This shaft carries a turbopump rotor at 60,000 rpm in fore-vacuum. It must not bend into resonance below 1,200 Hz. Z runs upward from the lower bearing's top face, in mm.

- Lower bearing: 8 × 22 × 7, below Z0, shoulder Ø11. An M6 × 0.75 nut, 15 high, holds it at 3 N m.
- Motor magnet: bore 12, Z7 to 33, bonded, fitted from below.
- Upper bearing: 12 × 24 × 6, from Z93, shoulder Ø15.
- Steel sleeve: bore 12, Z99 to 105. Its rim centres the rotor, so it must sit on the shaft without play.
- Rotor hub: bore 12, Z105 to 129. An M8 × 1 left-hand nut, 10 high, clamps it with up to 9 kN at 12 N m.

Only the end beside each nut can be reached while tightening. The motor leaves Ø23 up to Z38, and the column above it Ø26 up to Z90. Quantity: 1,000 a year.

Bearing seats at this speed need a hard, ground surface, and the nut needs strength. I turn 17-4PH, harden it and grind the seats.

The bearing seats are Ø8.002 and Ø12.002, a light press. The sleeve shares the Ø12.002 seat and centres the rotor. The hub seat is Ø11.97, so the upper bearing slides over it freely. The magnet seat is Ø11.95, which leaves 0.025 mm for adhesive.

Between magnet and upper bearing the shaft swells to Ø18. That section is (18/12)⁴ = 5 times as stiff as a plain Ø12. I estimate first bending above 1,300 Hz, still to be tested.

The thread relief under the rotor nut is Ø6.4. At 9 kN it carries 9,000/32 = 280 MPa, well within the hardened steel.

Each end has a hexagon socket, 4 mm at the top and 3 mm below. A key there holds the shaft while its nut is tightened. Overall length is 162.5 mm.

The model, in FreeCAD:

```python
"""Shaft."""

import math
import FreeCAD as App
import Part
from FreeCAD import Vector


class Bearing:
    def __init__(self, bore, width, shoulder):
        self.bore, self.width, self.shoulder = bore, width, shoulder


class Nut:
    def __init__(self, thread, height, key):
        self.thread, self.height, self.key = thread, height, key


PITCH = {2: 0.4, 2.5: 0.45, 3: 0.5, 4: 0.7, 5: 0.8, 6: 0.75, 8: 1, 10: 1, 20: 1}
EDGE = 0.5
LOWER_BEARING_Z, MOTOR_Z, UPPER_BEARING_Z, HUB_Z, NUT_Z = 32, 48, 132, 144, 168
LOW, HIGH = Bearing(8, 7, 11), Bearing(12, 6, 15)  # 708 and 71901
SHAFT_NUT = Nut(6, 15, 3)
ROTOR_NUT = Nut(8, 10, 4)
MOTOR_H = 22
MAGNET_BORE = 12
MAGNET_H = 26
GLUE_LINE = 0.025
SHAFT_R, HUB_D, HUB_PLAY, TIGHT, RELIEF_W = 9, 12, 0.03, 0.002, 2
SHAFT_Z = LOWER_BEARING_Z + LOW.width
MAGNET_Z = MOTOR_Z + (MOTOR_H - MAGNET_H) / 2
MAGNET_TOP = MAGNET_Z + MAGNET_H - SHAFT_Z
JOURNAL_UP = UPPER_BEARING_Z - SHAFT_Z
NUT_UP = NUT_Z - SHAFT_Z
TAIL_DOWN = -LOW.width - SHAFT_NUT.height - EDGE
NOSE_UP = NUT_UP + ROTOR_NUT.height + 1
SHAFT_RELIEFS = [(nut.thread / 2 - 0.8 * PITCH[nut.thread], z, z + RELIEF_W) for nut, z in ((SHAFT_NUT, EDGE - LOW.width - RELIEF_W), (ROTOR_NUT, NUT_UP - EDGE))]


def shaft_outline(stock=0):
    """stock: what is left on the seats and the bearings' shoulders for grinding. Each seat is passed freely on the way to the next."""
    lower, magnet, upper, hub = (d / 2 + stock for d in (LOW.bore + TIGHT, MAGNET_BORE - 2 * GLUE_LINE, HIGH.bore + TIGHT, HUB_D - HUB_PLAY))
    tail, nose, slope = SHAFT_NUT.thread / 2, ROTOR_NUT.thread / 2, 2 * (0.3 + stock)
    start, step, end = EDGE - LOW.width, HUB_Z - SHAFT_Z, NUT_UP - EDGE
    return [(tail - EDGE, TAIL_DOWN), (tail, TAIL_DOWN + EDGE), (tail, start), (LOW.bore / 2 - 0.3, start), (lower, start + slope), (lower, -stock), (LOW.shoulder / 2, -stock),
            (LOW.shoulder / 2, 4), (magnet, 6), (magnet, MAGNET_TOP), (SHAFT_R, MAGNET_TOP), (SHAFT_R, JOURNAL_UP - 4), (HIGH.shoulder / 2, JOURNAL_UP - 1),
            (HIGH.shoulder / 2, JOURNAL_UP + stock), (upper, JOURNAL_UP + stock), (upper, step - EDGE), (hub, step), (hub, end - slope),
            (HUB_D / 2 - 0.3, end), (nose, end), (nose, NOSE_UP - EDGE), (nose - EDGE, NOSE_UP)]


def turned(outside, inside=None):
    inside = inside or [(0, outside[0][1]), (0, outside[-1][1])]
    points = [Vector(r, 0, z) for r, z in outside + inside[::-1]]
    profile = Part.Face(Part.makePolygon(points + points[:1]))
    return profile.revolve(Vector(0, 0, 0), Vector(0, 0, 1), 360)


def tube(r0, r1, z0, z1):
    return turned([(max(r0, r1), z0), (max(r0, r1), z1)], [(min(r0, r1), z0), (min(r0, r1), z1)])


def hexagon(flats, height):
    r = flats / 2 / math.cos(math.radians(30))
    points = [Vector(r * math.cos(math.radians(a)), r * math.sin(math.radians(a)), 0) for a in range(0, 360, 60)]
    return Part.Face(Part.makePolygon(points + points[:1])).extrude(Vector(0, 0, height))


shaft = turned(shaft_outline())
for groove in SHAFT_RELIEFS:
    shaft = shaft.cut(tube(SHAFT_R, *groove))
for end, inward, key in ((NOSE_UP, -1, ROTOR_NUT.key), (TAIL_DOWN, 1, SHAFT_NUT.key)):
    shaft = shaft.cut(hexagon(key, inward * key).translated(Vector(0, 0, end)))
    shaft = shaft.cut(Part.makeCylinder((key + 0.1) / 2, key + 1, Vector(0, 0, end), Vector(0, 0, inward)))

result = shaft.removeSplitter()
Part.show(result)
```
